The robot's stop button hangs on a lead across the bench, and sooner or later somebody will trip on it. Anchor the lead to the base plate, so that a 30 N pull never reaches the plug on the circuit board.

The lead is round, 4.5 mm across, with a soft PVC sheath over six cores, which mustn't be cut or crushed. It lies on the plate and crosses your piece in a straight line; call that line x, and the plate's top z=0. The plate has two countersunk M3 holes from below, at y=±8 mm, for screws that stand about 5 mm out of its top.

The lead leaves the piece at both ends and may bend there. It should be possible to release it without unsoldering anything. Five a year.

The clamp is a small bridge, 16 mm along the lead, 26 mm across and 9 mm high. It is open to the plate, so the lead is laid in from below and comes free when two screws are undone.

The groove is 5.1 mm wide and 5 mm high, which alone would let the lead slide. Three round ribs, 3 mm in diameter and 4 mm apart, come down to 3.8 mm above the plate and press 0.7 mm into the sheath. Being round, they grip without cutting. Both mouths are rounded 1.5 mm for the bends. The hold at 30 N is still to be tested.

Heat-set M3 inserts sit 8 mm to each side, with about 3.4 mm of plastic between hole and groove.

It is printed solid in PETG, on its back, so groove and ribs lie on top and need no support.

The model, in CadQuery:

```python
"""Lead clamp."""

import cadquery as cq

SIDES = (1, -1)
GAP = 0.3  # between printed pieces
LEAD = 0.5  # lead-in chamfers
INSERT = {3: (4, 6), 5: (6, 8)}  # heat-set: hole (the knurls are wider, and melt their way in), length
STOP_LEAD = 4.5
LEAD_CLAMP = (16, 26, 9)
LEAD_CLAMP_HOLES = 16
LEAD_RIBS, LEAD_RIB_W, LEAD_SQUEEZE = (-4, 0, 4), 3, 0.7  # three round ribs press into its sheath

LEAD_CLAMP_INSERTS = [(0, s * LEAD_CLAMP_HOLES / 2) for s in SIDES]


def insert_holes(body, places, size):
    """Holes for heat-set inserts that end flush at places, with room for the screw's tip."""
    d, length = INSERT[size]
    return body.cut(cq.Workplane("XY").pushPoints(places).circle(d / 2).extrude(length + 1.5))


clamp = (
    cq.Workplane("XY")
    .box(*LEAD_CLAMP, centered=(True, True, False))
    .edges("|Z")
    .fillet(3)
    .faces(">Z")
    .edges()
    .chamfer(LEAD)
)

# the lead's way, open to the plate
way = (
    cq.Workplane("YZ")
    .slot2D(2 * (STOP_LEAD + LEAD), STOP_LEAD + 2 * GAP, 90)
    .extrude(LEAD_CLAMP[0], both=True)
)
clamp = clamp.cut(way)
clamp = (
    clamp.faces("<X or >X")
    .edges()
    .filter(lambda e: abs(e.Center().y) < STOP_LEAD and GAP < e.Center().z < STOP_LEAD + 2 * LEAD)
    .fillet(1.5)  # both mouths
)

ribs = (
    cq.Workplane("XZ")
    .pushPoints([(x, STOP_LEAD - LEAD_SQUEEZE + LEAD_RIB_W / 2) for x in LEAD_RIBS])
    .circle(LEAD_RIB_W / 2)
    .extrude(STOP_LEAD, both=True)
)
clamp = clamp.union(ribs)
clamp = insert_holes(clamp, LEAD_CLAMP_INSERTS, 3)

result = clamp
```
